A fitter turns an M12 setting screw with this wheel, a few times in a machine's life. Datum: the face of the wall that the wheel bears against, x forward along the screw.

The screw's shank is 11.92 mm in diameter. Its M12 thread has to slide through the wheel during assembly. A spring pin, 4 x 20 mm, joins wheel and screw 5 mm from the wall. The foot plate's surface lies 23 mm below the screw's axis, and the edge of a sliding plate comes back to x = 26. A wall stands 47 mm to each side of the axis and rises 18 mm above it, so fingers reach in from above, down both sides of the wheel.

Turning the screw takes about 0.06 N m. The wheel also takes the screw's end thrust, about 25 N, against the wall. Forty are needed yearly, for dry indoor use.

The largest wheel that turns freely is the easiest on the fingers. A 40 mm rim clears the plate below by 3 mm and needs only 3 N at its edge for 0.06 N m.

The rim is 12 mm wide. Behind it a 20 mm hub, 10 mm long, carries the thrust and matches the 20 mm pin, which ends flush. The hub also keeps the rim off the wall, so fingers can get behind it. The total length of 22 mm leaves 4 mm to the sliding plate.

It is turned from aluminium bar. The bore is reamed to 12 mm, which lets the thread through and still sits closely on the shank. The cross hole is reamed to 4 mm. With so little load and dry air, it needs no coating.

The model, in CadQuery:

```python
"""Thumb wheel. Here z runs forward along the screw, as x does in the brief; z = 0 is the hub's face on the wall."""

import cadquery as cq

WHEEL_D = 40
WHEEL_L = 12
HUB_D = 20
HUB_L = 10
WHEEL_PIN_Z = 5
THUMB_WHEEL = [(HUB_D / 2 - 0.5, 0), (HUB_D / 2, 0.5), (HUB_D / 2, HUB_L), (WHEEL_D / 2 - 1, HUB_L), (WHEEL_D / 2, HUB_L + 1),
               (WHEEL_D / 2, HUB_L + WHEEL_L - 1), (WHEEL_D / 2 - 1, HUB_L + WHEEL_L)]


def half_section(points):
    """The sketch of a turned piece: (radius, z) along the outside, closed by the axis."""
    return cq.Workplane("XZ").polyline([*points, (0, points[-1][1]), (0, points[0][1])]).close()


bore = cq.Workplane("XY").circle(12 / 2).extrude(HUB_L + WHEEL_L + 3)
pin_hole = cq.Workplane("YZ", origin=(-HUB_D / 2, 0, WHEEL_PIN_Z)).circle(4 / 2).extrude(HUB_D + 2)

result = (
    half_section(THUMB_WHEEL)
    .revolve(360, (0, 0, 0), (0, 1, 0))
    .cut(bore)
    .cut(pin_hole)
)
```
